Under the deck of a desktop robot arm, this piece holds the servo that turns the arm, and keeps the main bearing's outer ring in its seat. Take the servo's shaft as z, from the middle of its case. Its flange is at z 13, with M2.5 threads at (12.8, ±15) and (36, ±8.5); its cap, 24 mm wide from x −11.5 to 32.5, rises to z 17.75, and its horn is 22 mm across. Four deck posts, 9 mm across, end at z 17 with M3 threads, 56 x 50 mm apart round (11, 0). The ring's underside is at z 19.99 and its top against a lip of the deck, in a bore of 47.6 mm whose rim is at z 19; only the outer 1.5 mm of the ring may be touched. A hub 41.5 mm across turns above z 18.25. The servo can stall at 2.77 N m, and the arm tilts the ring with 1.4 N m. Indoors; 20 a year.

One plate does both jobs, so the servo is centred on the bearing by the same print that holds the ring. It is PLA, filament-printed with the servo's face on the bed. The roof of the cap's pocket, at z 18, spans 24.5 mm and has a curved free edge under the spigot, so it is printed on support.

- The plate is 76 x 62 mm and 5.75 mm thick, which ends it at z 18.75, 0.25 mm short of the bore's rim. The rim therefore never stops it. Nor do the deck posts: their pockets' floors are at z 16.8, 0.2 mm short of the posts when the spigot meets the ring, so the screws press the spigot on the ring. Floors at z 17 would meet the posts at that same moment and leave nothing to clamp the ring, and a spigot printed 0.1 mm low would leave it 0.1 mm loose.
- A spigot 47.4 mm across enters the bore with 0.1 mm of play all round and rises to the ring. Its inside is 44.5 mm, so it touches only the outer edge.
- The hub's recess leaves a 3.25 mm web. Two servo screws sit on it, and their 1.4 mm heads end 0.6 mm below the hub.
- The deck posts drop into 9.6 mm pockets and leave 3.8 mm under each M3 screw. At stall each screw sees about 2.77 / (4 × 0.0375) = 18 N.

The part in CadQuery (millimetres):

```python
"""Yaw cradle."""

import cadquery as cq

POST_D = 9
SERVO_NOSE = 11.5
SERVO_FLANGE = 13
SERVO_FACE = 17.75
SERVO_CAP_W = 24
SERVO_CAP_END = 32.5
SERVO_ROWS, SERVO_ACROSS = (-4.2, 12.8, 29.8), 30
SERVO_END_ROW, SERVO_END_ACROSS = 36, 17
ROW_HOLES = [[(x, s * SERVO_ACROSS / 2) for s in (-1, 1)] for x in SERVO_ROWS]
END_HOLES = [(SERVO_END_ROW, s * SERVO_END_ACROSS / 2) for s in (-1, 1)]
SERVO_PLAY = 0.25
SERVO_POCKET = SERVO_FACE + SERVO_PLAY  # the floor of the caps' pockets, and the seat of the flange screws
PLAY = 0.3
M25_HOLE = 2.8
M25_HEAD = 5.2
M3_HOLE = 3.4
M3_GRIP = 4
POST_GAP = 0.2  # from the deck posts to their pockets' floors, so that the screws press the spigot on the ring
YAW_BEARING = (38.1, 47.625, 4.762)  # four-point contact, 1 1/2 x 1 7/8 x 3/16 inch
SEAT_PRESS = 0.03  # interference of the seats; shoulders keep the bearings when the plastic creeps
YAW_SEAT = YAW_BEARING[1] - SEAT_PRESS
YAW_SERVO_Z = 18.75
CRADLE_SIZE, CRADLE_X, CRADLE_PITCH, CRADLE_T, CRADLE_WEB = (76, 62), 11, (56, 50), 5.75, 3.25
HUB_TOP = 43.5
SEAT_LIP = 44.5
YAW_BEARING_Z = HUB_TOP - YAW_BEARING[2]


def servo_cap():
    """The room for a servo's cap, on its flange."""
    return (
        cq.Workplane("XY", origin=((SERVO_CAP_END - SERVO_NOSE) / 2, 0, SERVO_FLANGE))
        .rect(SERVO_CAP_END + SERVO_NOSE + 2 * SERVO_PLAY, SERVO_CAP_W + 2 * SERVO_PLAY)
        .extrude(SERVO_POCKET - SERVO_FLANGE)
        .edges("|Z")
        .fillet(3)
    )


plate, top, spigot = SERVO_FLANGE + CRADLE_T, YAW_BEARING_Z - YAW_SERVO_Z, YAW_SEAT / 2 - 0.1

# the spigot centres it in the deck's seat, and holds the outer ring against the lip
ring = (
    cq.Workplane("XY", origin=(0, 0, plate))
    .circle(spigot)
    .extrude(top - plate)
    .faces(">Z")
    .edges()
    .chamfer(PLAY)
)

# room for the hub
hub = cq.Workplane("XY", origin=(0, 0, SERVO_FLANGE + CRADLE_WEB)).circle(SEAT_LIP / 2).extrude(top)

cradle = (
    cq.Workplane("XY", origin=(CRADLE_X, 0, SERVO_FLANGE))
    .rect(*CRADLE_SIZE)
    .extrude(CRADLE_T)
    .edges("|Z")
    .fillet(6)
    .union(ring)
    .cut(hub)
    .cut(servo_cap())
)

# the servo's screws
cradle = (
    cradle.copyWorkplane(cq.Workplane("XY", origin=(0, 0, plate)))
    .pushPoints(END_HOLES)
    .cboreHole(M25_HOLE, M25_HEAD, plate - SERVO_POCKET)
)
cradle = (
    cradle.copyWorkplane(cq.Workplane("XY", origin=(0, 0, SERVO_FLANGE + CRADLE_WEB)))
    .pushPoints(ROW_HOLES[1])
    .hole(M25_HOLE)
)

# the deck posts' pockets and screws
cradle = (
    cradle.copyWorkplane(cq.Workplane("XY", origin=(CRADLE_X, 0, plate)))
    .rarray(*CRADLE_PITCH, 2, 2)
    .cboreHole(M3_HOLE, POST_D + 2 * PLAY, plate - (SERVO_FLANGE + M3_GRIP - POST_GAP))
)

result = cradle
```
